A 55 kg spraying drone stands on two of these, left and right. From a datum on the ground under its centre, x outward and y fore and aft, two clamps with a 25 mm bore hold the piece at x = 101, y = ±188, with their axes level along x at a height of 470 mm. Its two ends finish on those axes at x = 1, where each takes a plug of 20.8 mm, 34 mm deep, that ties it to its twin. The tank between them reaches x = 205 and y = ±208, and its filler snout, on the centreline, reaches y = -355. Stowed width is limited to 700 mm overall. A hard level landing puts 400 N on each of the four legs. Ground is rough and wet, and 600 are needed a year.

One bent tube can be leg, foot and cross member at once, with no welds to soften or crack. The clamps and plugs ask for 25 mm outside and 21 mm inside, so the wall is 2 mm.

I put the foot at x = 274. It clears the tank by 56 mm and makes the pair 573 mm wide. A landing then bends the tube at the clamp with 400 N x 173 mm = 69 N m. The section modulus is 770 mm³, which gives 90 MPa. The foot bears on the ground out to y = ±270, 82 mm past the clamp's axis, so it can also twist the tube with 400 N x 82 mm = 33 N m, or 21 MPa of shear. Together they come to 97 MPa, about a third of the yield of 6061-T6.

From each clamp the tube slopes outward and away from the middle to y = ±340, then drops to the ground. The long base resists tipping. Between y = ±52 the foot's axis rises to 73 mm, which leaves about 60 mm under the tube, so the aircraft stands on its four ends and doesn't rock on a stone in the middle.

All ten bends have the same 70 mm radius, so one bending die does them all. The outside of each bend stretches by 12.5 / 70 = 18%, and 6061-T6 breaks at about 12%, so the tube is bent as T4 and then aged to T6. Anodising follows.

CAD program (CadQuery, mm):

```python
"""Skid."""

import cadquery as cq

SKID_D, SKID_WALL, SKID_BEND_R = 25, 2, 70
CROSS_Y, CROSS_Z, SKID_X, SKID_Y = 188, 470, 274, 340
JOINER_COLLAR = 2
SKID_HALF = [(JOINER_COLLAR / 2, -CROSS_Y, CROSS_Z), (155, -CROSS_Y, CROSS_Z), (SKID_X, -SKID_Y, 246), (SKID_X, -SKID_Y, SKID_D / 2), (SKID_X, -178, SKID_D / 2), (SKID_X, -52, 73)]
SKID_PATH = SKID_HALF + [(x, -y, z) for x, y, z in reversed(SKID_HALF)]

path = cq.Wire.makePolygon([cq.Vector(*p) for p in SKID_PATH]).fillet(SKID_BEND_R)

skid = (
    cq.Workplane("YZ", origin=SKID_PATH[0])
    .circle(SKID_D / 2)
    .circle(SKID_D / 2 - SKID_WALL)
    .sweep(path)
)

result = skid
```
